Each of a robot's four bracing legs has three pivots: at the hip, at the cylinder and at the roller. At all three, a pin spans two laminate plates, each 5 mm thick and 64 mm apart, with 10.05 mm holes in line. Between the plates run plastic bushes or spacers of 10.2 mm bore. The heaviest case is the cylinder, which pushes 563 N through an eye 16 mm wide in the middle. The pin must also keep the plates from spreading, and must come out for service from either side. It is dipped in sewage on every job, and 1,800 are needed a year.

All three pivots share one width, so one pin serves them all. Its length equals the stack, 64 + 2 x 5 = 74 mm, and its ends finish flush with the plates. A large washer and a screw at each end then hold the plates in, and either end can be opened.

For that, both ends are tapped M6, 13.5 mm deep. The tap holes leave about 43 mm of solid bar in the middle, where the bending is greatest.

The cylinder's push gives 281.5 x 30.5 = 8,600 N mm at the centre. On a 10 mm bar that is 87 MPa, well under the yield of 304 stainless, roughly 200 MPa, and the steel stands up to sewage.

I start from ground bar, so its surface can run in the bushes as it comes. The lathe only faces, chamfers by 0.4 mm and taps. The chamfer leads it through both reamed holes.

CAD program (FreeCAD, mm):

```python
"""Axle. It passes through the reamed holes of both plates, and ends flush under a large washer."""

import FreeCAD as App
import Part
from FreeCAD import Vector

PITCH = {3: 0.5, 4: 0.7, 5: 0.8, 6: 1, 8: 1.25, 10: 1.5}

GAP = 64
PIN = 10
AXLE_SCREW = 6
AXLE_THREAD = 13.5
AXLE_CHAMFER = 0.4
LEG_T = 5


def holes(shape, places, d, depth):
    """Holes into the faces at these places, each a point and the direction into the face."""
    return shape.cut([Part.makeCylinder(d / 2, depth, point, direction) for point, direction in places])


def tap_drill_depth(depth, pitch):
    return depth + 2 * pitch


def tapped(shape, places, d, depth):
    """Blind tapped holes: the thread, and the tap drill's hole below it."""
    pitch = PITCH[d]
    shape = holes(shape, places, d, depth)
    return holes(shape, places, d - pitch, tap_drill_depth(depth, pitch))


length = GAP + 2 * LEG_T
d = PIN
screw = AXLE_SCREW

axle = Part.makeCylinder(d / 2, length, Vector(0, 0, -length / 2))
axle = axle.makeChamfer(AXLE_CHAMFER, [e for e in axle.Edges if isinstance(e.Curve, Part.Circle)])
axle = tapped(axle, [(Vector(0, 0, length / 2), Vector(0, 0, -1)), (Vector(0, 0, -length / 2), Vector(0, 0, 1))], screw, AXLE_THREAD)

result = axle
Part.show(result)
```
